- Work surface of a packaging machine, and floor of its vacuum chamber at two stations.
- Datum: centre of the top; x right, y rearward.
- The lid's gasket, 510 × 540 mm outside (x × y), lands centred at x ±234.2 mm.
- Welded below: a skirt round the edge with 16 mm outer corner radius; ribs 5 mm thick at x ±42, ±182 and ±300 mm; bearers from x ±416 mm.
- Air leaves through one opening that both stations share. Only the strip within 8.8 mm of x = 0 lies inside the lid's gasket groove at both. A collar, 13 × 38 mm outside with 1.5 mm walls, stands round the opening; a 44 mm funnel sits below, then a hose of 19 mm bore.
- Under vacuum the atmosphere presses on it from below with 0.101 N/mm², 500,000 times.
- Salt, meat juice, daily wiping.
- 600 a year.

Atmospheric pressure on the emptied chamber sets the thickness. The widest clear bay, between the ribs at 42 and 182 mm, is 140 − 5 = 135 mm. With 5 mm plate the stress there is 0.5 × 0.101 × 135² / 5² = 37 MPa if the ribs stay straight. They bend too, which brings the stress at their welds to 55 MPa, still low enough for welded plate that is loaded 500,000 times.

The plate is 990 × 560 mm. Inside its rounded edge the flat ends 491 mm from the middle. The gasket reaches 234.2 + 255 = 489.2 mm, so it lies wholly on the flat.

The suction slot is 10 mm wide, as wide as the collar's inside, because the strip common to both stations leaves little more. I make it 35 mm long instead, as long as the collar's inside, 38 − 3 = 35 mm. Its area of 329 mm² exceeds the hose's 284 mm², so it does not throttle the pump. In a 36 mm slot the collar's wall would overhang by 0.5 mm at each end.

Stainless steel 304 stands up to salt that is wiped off daily, though brine left standing pits it, and it welds to the ribs. The blank is laser-cut with its slot. The 4 mm rounding of the top edge is milled after welding. The corners follow the skirt's 16 mm.

The part in OpenSCAD (millimetres):

```openscad
// Table plate. z = 0 is its underside; the datum, the centre of the top, lies at z = PLATE_T.

$fn = 96;

TABLE_W = 990;
TABLE_D = 560;
TABLE_R = 16;
TABLE_EDGE_R = 4;
PLATE_T = 5;
PORT_SLOT = [35, 10];  // flush with the collar's inside
eps = 0.01;

// one corner of the plate, its top edge rounded
module corner(radius, height, edge_r) {
    rotate_extrude()
        polygon(concat(
            [[0, 0], [radius, 0]],
            [for (i = [0 : $fn / 4])
                let (a = i * 360 / $fn)
                [radius - edge_r + edge_r * cos(a), height - edge_r + edge_r * sin(a)]],
            [[0, height]]
        ));
}

module rounded_plate(width, depth, radius, height, edge_r) {
    hull()
        for (x = [-1, 1], y = [-1, 1])
            translate([x * (width / 2 - radius), y * (depth / 2 - radius), 0])
                corner(radius, height, edge_r);
}

module slot_overall(length, width) {
    hull()
        for (y = [-1, 1])
            translate([0, y * (length - width) / 2])
                circle(d = width);
}

difference() {
    rounded_plate(TABLE_W, TABLE_D, TABLE_R, PLATE_T, TABLE_EDGE_R);

    // suction slot, inside the gasket at both stations
    translate([0, 0, -eps])
        linear_extrude(PLATE_T + 2 * eps)
            slot_overall(PORT_SLOT[0], PORT_SLOT[1]);
}
```
